A robot hand stands in front of an upright stand. This arm carries the hand's wrist and passes its load back to a foot piece. Fifty are needed a year.

Datum: the middle of the arm's top rear edge.

- Above: the wrist's flat shelf. Four M3 screws come down through it, 12 mm either side of the middle, 4 and 14 mm forward, and reach 5.4 mm below the face. The hand is taken off often. A socket in the shelf, 12.3 × 4.3 mm and 2.3 mm deep, lies 17 mm forward.
- Behind: the foot's flat face. Its M3 screws enter 8.5 mm deep, at ±5 mm, 3.5 mm down, and at ±14.5 mm, 16.3 mm down. Its 12 × 4 mm spigot, 2 mm long, lies 9.65 mm down.
- Load: 4.9 N at 99 mm forward and 3.4 N at 69 mm forward, both downward. Side knocks: 8 N, 172 mm up.
- A driver passes underneath, so nothing may lie lower than 25 mm.

The load bends the arm in its side plane: 4.9 × 99 + 3.4 × 69 = 720 N mm at the rear face. I print it in PETG, lying on its side, so that this bending runs along the layers and doesn't pull them apart.

The side view is a wedge, 0.6 mm deep at the front and 19.3 mm at the rear, where the moment is largest. That leaves the driver's way free. It is 38.5 mm wide.

The hand comes off often, so the upper screws go into brass inserts 5.7 mm long. Under the front pair, the slope still leaves 1.7 mm of plastic at the holes' lower corner. The foot stays on, so its screws form their own thread in 2.5 mm holes. The lower two come out in the slope.

A spigot on top and a socket at the rear locate both neighbours before any screw is tightened. A side knock puts 8 × 172/24 = 57 N on one pair of upper screws.

The model, in build123d:

```python
"""Bracket arm.

x runs across, y to the rear, z up. The datum, the middle of the top rear edge, is at (0, 69, 0).
"""

from collections import namedtuple
from build123d import *

LEAD_IN = 0.3
M3_PILOT = 2.5
M3_INSERT_D = 4
LONG_INSERT_L = 5.7
BRACKET_W, BRACKET_KNEE, BRACKET_END, BRACKET_JOINT = 38.5, 44.5, (63, -19.3), 69
BRACKET_SCREWS = [(side * 12, y) for y in (55, 65) for side in (-1, 1)]  # two rows, driven from above
SHELF_SPIGOT_Y = 52
FOOT_SCREW_ROWS = [(14.5, -16.3), (5, -3.5)]
FOOT_SCREWS = [(side * x, z) for x, z in FOOT_SCREW_ROWS for side in (-1, 1)]
SIDE_NOTCH_DEPTH, SIDE_NOTCH_BACK, SIDE_NOTCH_Z = 2.2, 58, (-11, -10.2)
SPIGOT = (12, 2, 4)
Y = Vector(0, 1, 0)
Z = Vector(0, 0, 1)
ON_FLOOR = (Align.CENTER, Align.CENTER, Align.MIN)
Bore = namedtuple("Bore", "at along d depth mouth for_insert blind", defaults=[None, False, False])


def outline(*corners):
    """A polygon of (u, v) corners; a third number rounds that corner."""
    points = [c[:2] for c in corners]
    area = sum(a[0] * b[1] - a[1] * b[0] for a, b in zip(points, points[1:] + points[:1]))
    with BuildSketch() as sketch:
        Polygon(*(points if area > 0 else points[::-1]), align=None)
        for u, v, r in (c for c in corners if len(c) == 3):
            fillet(sketch.vertices().sort_by_distance((u, v, 0))[0], r)
    return sketch.sketch


def block(x, y, z, mode=Mode.ADD):
    """A box between limits; a single number is a width about zero."""
    spans = [(-s / 2, s / 2) if isinstance(s, (int, float)) else s for s in (x, y, z)]
    with Locations(tuple(sum(s) / 2 for s in spans)):
        Box(*(abs(s[1] - s[0]) for s in spans), mode=mode)


def about(centre, width):
    return centre - width / 2, centre + width / 2


def facing(y):
    """The x-z sketch plane at depth y; it extrudes forward, toward -y."""
    return Plane.XZ.offset(-y)


def mouth_of(bore):
    return bore.mouth or bore.d + 2 * LEAD_IN


def cutter(d, depth, mouth):
    with BuildPart() as tool:
        Cylinder(d / 2, depth, align=ON_FLOOR)
        Cone(mouth / 2, d / 2, (mouth - d) / 2, align=ON_FLOOR)
    return tool.part


def drill(bores):
    """Cuts each bore, with a lead-in chamfer at its mouth."""
    add([seat(bore.at, bore.along) * cutter(bore.d, bore.depth, mouth_of(bore)) for bore in bores], mode=Mode.SUBTRACT)


def seat(at, normal):
    """The place of a screw, pin or insert whose z axis points along normal."""
    return Plane(at, z_dir=normal).location


ARM_BORES = [*(Bore(Vector(*at, 0), -Z, M3_INSERT_D, LONG_INSERT_L + 1, M3_INSERT_D + 0.3, for_insert=True) for at in BRACKET_SCREWS),
             *(Bore(Vector(x, BRACKET_JOINT, z), -Y, M3_PILOT, 11, blind=z > BRACKET_END[1] / 2) for x, z in FOOT_SCREWS)]
FOOT_SPIGOT_Z = BRACKET_END[1] / 2

with BuildPart() as arm:
    with BuildSketch(Plane.YZ):
        add(outline((BRACKET_KNEE, 0), (BRACKET_KNEE, -0.6), BRACKET_END, (BRACKET_JOINT, BRACKET_END[1]), (BRACKET_JOINT, 0)))
    extrude(amount=BRACKET_W / 2, both=True)
    # chamfered lower corners, and a narrow notch each side
    for side in (-1, 1):
        edge = side * BRACKET_W / 2
        with BuildSketch(facing(BRACKET_JOINT)):
            add(outline((edge, BRACKET_END[1] + 3), (edge, BRACKET_END[1]), (edge - side * 1.5, BRACKET_END[1])))
        extrude(amount=BRACKET_JOINT - BRACKET_KNEE, mode=Mode.SUBTRACT)
        block((edge - side * SIDE_NOTCH_DEPTH, edge), (BRACKET_KNEE, SIDE_NOTCH_BACK), SIDE_NOTCH_Z, Mode.SUBTRACT)
    block(SPIGOT[0], about(SHELF_SPIGOT_Y, SPIGOT[2]), (0, SPIGOT[1]))
    chamfer(arm.edges().group_by(Axis.Z)[-1], 0.5)
    block(SPIGOT[0] + 0.3, (BRACKET_JOINT - SPIGOT[1] - 0.3, BRACKET_JOINT), about(FOOT_SPIGOT_Z, SPIGOT[2] + 0.3), Mode.SUBTRACT)
    drill(ARM_BORES)

result = arm.part
```
